Rear half of a wall dock's housing, with a mains charger inside (175 W out, about 20 W of heat); 3,000 a year. x from the middle, z from the floor, depth back from the joint with the front half.

The front half is 272 wide, from z 6 to 402, with top corners of 45 and bottom ones of 14. Its bosses for 3.5 mm screws end at depth −32, at x ±112, z 40, 195 and 350.

- Wall: depth 66. Two 4 mm wall screws at x ±108, z 305.
- Charger: seat at depth 43, screws at x −95 and 45, z 225 and 285.
- Steel foot plate outside, 3 mm thick: screws at x ±70, z 70, heads 3 mm high; its earth stud at x 35, z 70 passes inside.
- Mains inlet, 20 x 27.5, half in each housing half: +x side, z 125.

A docking robot may push with 120 N, at z 98. Mains inside, so mind fire.

Mains and a warm charger call for a flame-retardant grade, so this is ABS V0, injection moulded with 3 mm walls and 1° of draft.

The back lies at depth 58, 8 mm off the wall. That leaves room for the foot plate and its screw heads, and for air, but not for a skirting board: only 2 mm is left behind the heads, so a skirting board must be cut away behind the dock. Two shoulders above z 205 reach the wall; they carry the keyholes and press on it when a robot pushes. The push comes 114 mm below their lower edge, which meets the wall at z 212, so the two wall screws, 93 mm above that edge, keep the top from tipping off the wall: 120 x 114 / 93 = 147 N, or 74 N each. That is some 5 MPa under an 8 mm head, which ABS bears. Two rows of 15 slots let air in low and out high, between the shoulders. Further vents in the sides, like the inlet's opening, are cut half into each half of the housing, so they need no slides.

The six joining screws sit in deep wells that reach forward to the front half's bosses, so ordinary short screws do. Bosses inside carry the charger 12 mm off the back wall, which lets air pass behind it. An 11 mm hole lets the earth stud's nut bear on steel, not plastic.

CAD program (CadQuery, mm):

```python
"""Dock back. x and z are as in the brief; y runs toward the wall, and the joint with the front half (depth 0) lies at y = 348."""

import math
import cadquery as cq

WALL = 3  # moulded covers
THIN = 2.5  # walls of the screw wells
DRAFT = 1
SIDES = (1, -1)
FAR = 600  # past every face of a piece
BOSS_D, PILOT_D = 7.5, 2.8  # for tapping screws 3.5 x 13
CLEAR = {2: 2.4, 3: 3.4, 3.5: 4, 4: 4.5, 4.2: 4.6, 5: 5.5, 6: 6.6, 8: 9}
DOCK_W, DOCK_Z0, DOCK_Z1, DOCK_R = 272, 6, 402, 45
DOCK_SPLIT_Y, DOCK_Y1 = 348, 406
DOCK_WALL_Y, DOCK_STEP_X, DOCK_STEP_Z = 414, 76, 205  # its shoulders bear on the wall
DOCK_VENT, DOCK_VENT_ZS = (24, 3), range(186, 215, 7)
DOCK_KEYHOLES = [(s * 108, 305) for s in SIDES]  # for two wall screws of 4 mm
INLET_Z = 125
FOOT_SCREWS = [(s * 70, 70) for s in SIDES]
DOCK_SEAT_Y = 316
DOCK_SCREWS = [(s * 112, z) for s in SIDES for z in (40, 195, 350)]
CHARGER_SCREWS = [(x, z) for x in (-95, 45) for z in (225, 285)]


def tan(degrees):
    return math.tan(math.radians(degrees))


def facing_rear(y, z=0):
    """A workplane across the dock at y that looks to the rear; its second axis is up."""
    return cq.Workplane(cq.Plane(origin=(0, y, z), xDir=(-1, 0, 0), normal=(0, 1, 0)))


def rod(at, way, d, length, draft=0):
    """A cylinder from a point along a direction; with draft it grows on its way."""
    at, way = cq.Vector(*at), cq.Vector(*way)
    if draft:
        return cq.Solid.makeCone(d / 2, d / 2 + length * tan(draft), length, at, way)
    return cq.Solid.makeCylinder(d / 2, length, at, way)


def dock_slab(face_y, inset):
    profile = (
        cq.Sketch()
        .rect(DOCK_W - 2 * inset, DOCK_Z1 - DOCK_Z0 - 2 * inset)
        .vertices("<Y")
        .fillet(14 - inset)
        .reset()
        .vertices(">Y")
        .fillet(DOCK_R - inset)
        .reset()
    )
    return (
        facing_rear(DOCK_SPLIT_Y, (DOCK_Z0 + DOCK_Z1) / 2)
        .placeSketch(profile)
        .extrude(face_y - DOCK_SPLIT_Y - inset, taper=DRAFT)
        .faces(">Y")
        .edges()
        .fillet(9 - inset)
    )


def dock_body(inset=0):
    """The rear half of the dock as one solid."""
    # the shoulders; the vents breathe between them
    blocks = (
        facing_rear(DOCK_Y1 - 20)
        .pushPoints([(s * (DOCK_STEP_X + inset + 100), DOCK_STEP_Z + inset + 150) for s in SIDES])
        .rect(200, 300)
        .extrude(40, taper=15)
    )
    shoulders = dock_slab(DOCK_WALL_Y, inset).intersect(blocks)
    return dock_slab(DOCK_Y1, inset).union(shoulders)


EARTH_STUD = (35, 70)
INLET_CUT = (20, 27.5)  # IEC 60320 C14 snap-in inlet


def side_opening(w, h, z, side):
    """For the inlet and the side vents, half in each half of the housing."""
    corners = [
        (DOCK_SPLIT_Y + s * w / 2, z + t * (h / 2 + 0.15 * (s == 0)))
        for s, t in ((-1, -1), (0, -1), (1, -1), (1, 1), (0, 1), (-1, 1))
    ]
    x0 = DOCK_W / 2 - 8
    return cq.Workplane("YZ", origin=(side * x0, 0, 0)).polyline(corners).close().extrude(side * (FAR - x0))


def dock_back_y(x, z):
    return DOCK_WALL_Y if abs(x) > DOCK_STEP_X and z > DOCK_STEP_Z else DOCK_Y1


def dock_well(x, z, inset=0):
    return rod((x, DOCK_SEAT_Y + inset * 1.2, z), (0, 1, 0), 14 - 2 * inset, dock_back_y(x, z) - DOCK_SEAT_Y - 1, DRAFT)


back = dock_body().cut(dock_body(WALL))
back = back.cut(side_opening(*INLET_CUT, INLET_Z, 1))
for z in DOCK_VENT_ZS:
    for side in SIDES:
        back = back.cut(side_opening(*DOCK_VENT, z, side))

for x, z in DOCK_SCREWS:
    back = (
        back.union(dock_well(x, z))
        .cut(dock_well(x, z, THIN))
        .cut(rod((x, DOCK_SEAT_Y, z), (0, 1, 0), CLEAR[3.5], 5))
    )
for x, z in CHARGER_SCREWS:
    length = dock_back_y(x, z) - DOCK_Y1 + 13
    back = back.union(rod((x, DOCK_Y1 - 15, z), (0, 1, 0), BOSS_D, length, DRAFT)).cut(
        rod((x, DOCK_Y1 - 15, z), (0, 1, 0), PILOT_D, length - 0.5)
    )
for x, z in FOOT_SCREWS:
    back = back.union(rod((x, DOCK_Y1 - 12, z), (0, 1, 0), BOSS_D, 10, DRAFT)).cut(
        rod((x, DOCK_Y1 - 12, z), (0, 1, 0), PILOT_D, 12)
    )
back = back.cut(rod((EARTH_STUD[0], DOCK_Y1, EARTH_STUD[1]), (0, -1, 0), 11, WALL))

vents = (
    cq.Workplane("XZ", origin=(0, DOCK_Y1, 0))
    .pushPoints([(10 * i, z) for z in (140, 335) for i in range(-7, 8)])
    .slot2D(36, 3, 90)
    .extrude(WALL)
)
back = back.cut(vents)

keyhole_plane = cq.Workplane("XZ", origin=(0, DOCK_WALL_Y, 0))
keyhole_slots = keyhole_plane.pushPoints(DOCK_KEYHOLES).slot2D(12 + CLEAR[4], CLEAR[4], 90).extrude(WALL)
keyhole_heads = keyhole_plane.pushPoints([(x, z - 6) for x, z in DOCK_KEYHOLES]).circle(4.5).extrude(WALL)
back = back.cut(keyhole_slots).cut(keyhole_heads)

result = back
```
